In each pole of a 150 A breaker a moving arm, 4,500 a year, carries current from a 50 mm² braid to a silver contact tip of 12 × 6 × 3 mm. It turns on a 4 mm pin, the datum, in a carrier slot 5.5 mm wide, resting on a seat 6.5 mm below the pin; a spring of 8 mm diameter pushes up with 79 N at 13 mm on the load side, and the braid joins the top from 10 mm outward on that side. With the breaker ON, the fixed tip's level face lies 9.54 mm below the pin, centred 48 mm toward the line end, and has lifted the arm 2.2° off its seat; the arm then swings up through 10 mm wide notches in the arc plates, and the arc must leave the tip toward the line end.

The arm is cut flat from 4.76 mm ETP copper. That runs freely in the 5.5 mm slot and passes the 10 mm notches with 2.6 mm each side, or 2 mm at the wider tip. The pin hole is reamed to 4.1 mm, and the arm is silver plated once the tip is brazed on, before the braid is welded to it.

The body is 13 mm high. Beside the pin hole (13 − 4.1) × 4.76 = 42 mm² remains, or 3.5 A/mm² over a short length.

The spring's 79 N at 13 mm becomes 79 × 13/48 = 21 N at the tip. The tail runs 20 mm past the pin, enough for the spring below and the braid above.

Because the arm is lifted 2.2° at ON, the foot under the tip is cut at that same angle. The two tips then meet flat instead of on an edge. The nose reaches 57 mm, past the tip, and serves as a horn for the arc to run onto.

CAD program (CadQuery, mm):

```python
"""Contact arm."""

from math import cos, radians, sin
import cadquery as cq

COPPER = 4.76
CONTACT_X = 66
FLOOR = 16
STRAP_TOP = FLOOR + COPPER
TIP_H = 3


def swung(point, about, angle):
    """A point (x, z) turned about another; a positive angle takes what is above toward the line end."""
    x, z, a = point[0] - about[0], point[1] - about[1], radians(angle)
    return about[0] + x * cos(a) - z * sin(a), about[1] + x * sin(a) + z * cos(a)


CROSSBAR = (134, 33.3)
CRANK = 20
ARM_H = 13
ARM_TAIL = 19
ARM_FOOT, WIPE = CROSSBAR[1] - STRAP_TOP - 2 * TIP_H, 2.2  # at ON the arms are lifted by WIPE degrees, and the tips lie flat
ARM_TIP = CONTACT_X - CROSSBAR[0] + CRANK

top, nose, heel = ARM_H / 2, ARM_TIP - 7, ARM_TIP + 7
foot = [swung((x, -ARM_FOOT), (0, 0), WIPE) for x in (nose, heel)]
arm = (
    cq.Workplane("XZ")
    .polyline([*foot, (heel + 4, -top), (ARM_TAIL + 1, -top), (ARM_TAIL + 1, top), (nose - 2, top)])  # the nose is an arcing horn
    .close()
    .extrude(COPPER / 2, both=True)
    .edges("|Y")
    .fillet(1)
    .faces("<Y")
    .workplane(origin=(0, 0, 0))
    .hole(4.1)
)

result = arm
```
